Behind the first-axis gearing, a robot's turning turret has a shallow bowl whose rear wall is low. Swarf and dropped parts must be kept out of it.

Datum: the turning axis and the floor; x rearward, y sideways, z up, in mm.

- The turret's round wall has a radius of 192 and ends at z = 230 at the rear. Close the gap from there to at least z = 286, overlapping the wall.
- Fixing: M5 threads at (78.4, ±183.8, 240) and (82.9, ±183.8, 271.9). On each side they share a flat face that runs inward at 24.6° to x, towards the rear, and leans out about 3° at the top.
- A lifting eye at (121, 122) sweeps a radius of 31.5 from z = 261 up as it is screwed in.
- A fixed lug on the base, with the marking plate on it, reaches z = 199 and passes underneath: stay above z = 205.
- It turns with the turret, and carries no load.
- Yearly need: 1,500.

A light screen that spans some 380 mm suits 2 mm DC01 sheet: laser-cut, bent and powder-coated. Five flat facets follow the round wall closely enough, and need only four bends. A rolled sheet would not lie flat on the fixing faces.

The end facets lie on those faces, with two 5.5 mm holes each. The middle facet stands 20 mm outside the wall. The facet beside the lifting eye passes 37 mm from its axis, so the ring turns with at least 5 mm to spare.

The guard runs from z = 222 to 291. That overlaps the wall by 8 mm, covers the gap, and clears the lug by 23 mm. The sheet leans rearward by 8°, which gives the end facets the lean of their fixing faces. All four bends are parallel, with a 4 mm inside radius, so one brake set-up makes them. The top and bottom edges are cut so that they come out level after bending.

CAD program (CadQuery, mm):

```python
"""Turret guard."""

import math
import cadquery as cq

SHEET = 2
M5_CLEAR = 5.5
GUARD = [(58, -192), (176, -138), (212, -50), (212, 50), (176, 138), (58, 192)]  # inner face, at its lower edge
GUARD_AT, GUARD_HIGH, GUARD_LEAN, GUARD_BEND, GUARD_BOLTS = 222, 69, 8, 4, [(22, 18), (26, 50)]


def sin(angle):
    return math.sin(math.radians(angle))


def cos(angle):
    return math.cos(math.radians(angle))


Z = cq.Vector(0, 0, 1)
GUARD_UP = cq.Vector(sin(GUARD_LEAN), 0, cos(GUARD_LEAN))


def guard_end():
    """The inner face of the guard's first facet, at the lower corner of its free end."""
    start, to = (cq.Vector(x, y, GUARD_AT) for x, y in GUARD[:2])
    along = (to - start).normalized()
    return cq.Plane(start, along, along.cross(GUARD_UP))


def guard_line():
    """The plane square to the guard's bends, and the corners of its inner face there."""
    plane = cq.Plane((0, 0, GUARD_AT), (cos(GUARD_LEAN), 0, -sin(GUARD_LEAN)), GUARD_UP)
    return plane, [cq.Vector(x * cos(GUARD_LEAN), y, 0) for x, y in GUARD]


def bent(plane, points, radius):
    """A solid through the corners, with its bends rounded and its free ends left sharp."""
    return (
        cq.Workplane(plane)
        .workplane(offset=-20)
        .polyline(points)
        .close()
        .extrude(170)
        .edges(cq.selectors.ParallelDirSelector(GUARD_UP))
        .filter(lambda edge: edge.Center().x > 100)
        .fillet(radius)
    )


plane, inner = guard_line()
runs = [(b - a).normalized().cross(Z) for a, b in zip(inner, inner[1:])]
outward = [runs[0], *((a + b) * (1 / (1 + a.dot(b))) for a, b in zip(runs, runs[1:])), runs[-1]]
outer = [p + n * SHEET for p, n in zip(inner, outward)]

holes = (
    cq.Workplane(guard_end())
    .workplane(offset=-1)
    .pushPoints(GUARD_BOLTS)
    .circle(M5_CLEAR / 2)
    .extrude(6)
)

guard = (
    bent(plane, [inner[0], *outer, inner[-1]], GUARD_BEND + SHEET)
    .cut(bent(plane, inner, GUARD_BEND))
    .intersect(
        cq.Workplane("XY", origin=(0, 0, GUARD_AT)).box(600, 600, GUARD_HIGH, centered=(True, True, False))
    )
    .cut(holes)
    .cut(holes.mirror("XZ"))
)

result = guard
```
